The battery of a camera quadcopter, 0.7 kg, rides on this deck under 20 mm straps and presses with up to 40 N in a pull-out. With the datum at the centre of the control boards and the nose toward -y, the deck rests on eight 5 mm posts with M3 threads at (±11.25, -74.5), (±10, -44), (±9.5, 33) and (±9.5, 77.5). Two camera plates, 2 mm thick, stand below at x = ±10.6, centred on y = -59.5, and need locating by tabs 9.75 mm long. Between them a 12 mm lens tilts up through deck level ahead of y = -67. Two 4 mm battery wires pass down near the tail, where an antenna lead also leaves and is tied. Antennas must not be shaded. Make 3,000 a year, light and cheap.

The longest gap between posts, 77 mm, sets the section. With 40 N spread over it, the moment is 385 N·mm. On about 23 mm of net width in 2 mm sheet that gives 25 MPa, half of what I allow phenolic laminate. The laminate also lets radio through, and routing needs no mould.

The deck is about 160 mm long and 35.6 mm wide in the middle, where the battery sits, and narrows toward both ends. Strap slots 1.8 mm wide run lengthwise: a pair 36 mm long in the middle and a pair 22 mm long behind, both long enough for 20 mm straps. Three X windows save mass; their 0.6 mm corners need a 1 mm cutter.

At the nose, a 14 mm notch lets the lens rise, ahead of two slots with relieved corners for the camera plates' tabs. At the tail, a tapered window between the rear slots saves mass, but it can't pass the battery wires once a strap is in those slots: the strap crosses beneath it and leaves about 5 mm open, where the two wires in line need 8 mm. So the window ends at y = 64, and the tail notch reaches in to y = 68 and is 9 mm wide from there to y = 73. The wires drop through it side by side, behind the strap and ahead of the antenna lead's ties. Behind them the notch narrows to 7.2 mm, where four 2 mm tie holes hold the antenna lead.

CAD program (build123d, mm):

```python
"""Top plate. Battery deck, with strap slots, a notch for the lens and one for the battery wires and the antenna."""

from math import cos, radians, sin, tan
from build123d import *

PLATE_T = 2  # this plate and the camera plates
CORNER_R = 0.8
TAB_PLAY = 0.25  # of a camera plate's tabs in their slots; the sheet runs up to 0.15 over
M3_CLEAR = 3.2
NOSE_POST, FRONT_POST, REAR_POST, TAIL_POST = (11.25, -74.5), (10, -44), (9.5, 33), (9.5, 77.5)
SHOULDER_R, SLOT_W = 20, 1.8
TAIL_HALF, NOSE_HALF = 13.2, 13.7
NOSE_EAR = [(14.7, -77.7, 3.3), (14.7, -73.2, 4), (NOSE_HALF, -71.3, 4)]
NOSE_Y = -78.6
TOP_SHOULDERS = [(NOSE_HALF, -29, SHOULDER_R), (17.8, -21.3, 5), (17.8, 21, 5), (TAIL_HALF, 29.8, SHOULDER_R)]
TAIL_CORNER, TAIL_Y = (TAIL_HALF, 81, 3.5), 82
LENS_NOTCH = (7, -65.5, 4)
ANTENNA_NOTCH_HALF = 3.6
WIRE_NOTCH = [(ANTENNA_NOTCH_HALF, 75, 1), (4.5, 73, 1), (4.5, 68, 2)]  # the antenna notch's inner end, for two 4 mm battery wires side by side behind the rear strap
TIE_HOLE, TIE_X, TIE_YS = 2, 5.6, (76.7, 79.6)
STRAP_SLOTS = [(12.1, -19.3, 16.8), (8.6, 45.2, 67.3)]  # x, from y, to y
TAIL_WINDOW = [(3.3, 41, 2), (2.1, 64, 1.9)]
CAMERA_WINDOW_Y, CAMERA_WINDOW = -50.3, (8.8, 6.2, 2)
TOP_CROSSES = [(-37.7, -27.5, -16, 27, 2.9, 6.7), (-7.5, -0.3, 6.9, 38, 5.8, 5.8), (15.2, 22, 28.7, 42, 6.6, 3.4)]
TOP_BARS = (1.9, 0.6, 0.6, 0.6)
CAMERA_Y, CAMERA_GAP = -59.5, 19.2  # its screws draw the plates onto a standard 19 mm micro camera before the top plate is tightened
TAB_SLOT = 10
CAMERA_X = (CAMERA_GAP + PLATE_T) / 2


def pairs(*points):
    """Each point, and its image on the other side of the frame."""
    return [(side * x, y) for x, y in points for side in (1, -1)]


def with_left_side(corners):
    return corners + [(-x, y, r) for x, y, r in reversed(corners) if x]


def rounded(corners):
    """A sketch through corners (x, y, radius), counter-clockwise."""
    with BuildSketch() as sketch:
        Polygon(*[(x, y) for x, y, _ in corners], align=None)
        for x, y, radius in corners:
            if radius:
                fillet(sketch.vertices().sort_by_distance((x, y, 0))[0], radius)
    return sketch.sketch


def x_window(front, crossing, rear, angle, front_half, rear_half, bar, point_r, base_r, side_r):
    """Four three-cornered openings that leave two crossed bars."""
    slope, taper = tan(radians(angle)), (rear_half - front_half) / (rear - front)
    along, across = bar / 2 / sin(radians(angle)), bar / 2 / cos(radians(angle))
    room = front_half + taper * (crossing - front) - across
    ahead, behind = room / (slope + taper), room / (slope - taper)
    side = [(across, crossing, side_r), (across + slope * ahead, crossing - ahead, side_r), (across + slope * behind, crossing + behind, side_r)]
    with BuildSketch() as sketch:
        add(rounded(side))
        mirror(about=Plane.YZ)
        add(rounded(with_left_side([(slope * (crossing - along - front), front, base_r), (0, crossing - along, point_r)])))
        add(rounded(with_left_side([(0, crossing + along, point_r), (slope * (rear - crossing - along), rear, base_r)])))
    return sketch.sketch


def tab_slots():
    """Two slots for the camera plates, relieved at the corners for the tabs' square edges."""
    with BuildSketch() as sketch:
        for x, y in pairs((CAMERA_X, CAMERA_Y)):
            with Locations((x, y)):
                Rectangle(PLATE_T + TAB_PLAY, TAB_SLOT)
                with GridLocations(PLATE_T + TAB_PLAY, TAB_SLOT - 2 * CORNER_R, 2, 2):
                    Circle(CORNER_R)
    return sketch.sketch


edge = [LENS_NOTCH, (LENS_NOTCH[0], NOSE_Y, CORNER_R), *NOSE_EAR, *TOP_SHOULDERS, TAIL_CORNER, (ANTENNA_NOTCH_HALF, TAIL_Y, CORNER_R), *WIRE_NOTCH]
with BuildPart() as plate:
    extrude(rounded(with_left_side(edge)), PLATE_T)
    with BuildSketch() as windows:
        for cross in TOP_CROSSES:
            add(x_window(*cross, *TOP_BARS))
        for x, start, end in STRAP_SLOTS:
            with Locations(*pairs((x, (start + end) / 2))):
                SlotOverall(end - start, SLOT_W, rotation=90)
        with Locations((0, CAMERA_WINDOW_Y)):
            RectangleRounded(*CAMERA_WINDOW)
        add(rounded(with_left_side(TAIL_WINDOW)))
        add(tab_slots())
    extrude(windows.sketch, PLATE_T, mode=Mode.SUBTRACT)
    with Locations(*pairs(NOSE_POST, FRONT_POST, REAR_POST, TAIL_POST)):
        Hole(M3_CLEAR / 2)
    with Locations(*pairs(*[(TIE_X, y) for y in TIE_YS])):
        Hole(TIE_HOLE / 2)

result = plate.part
```
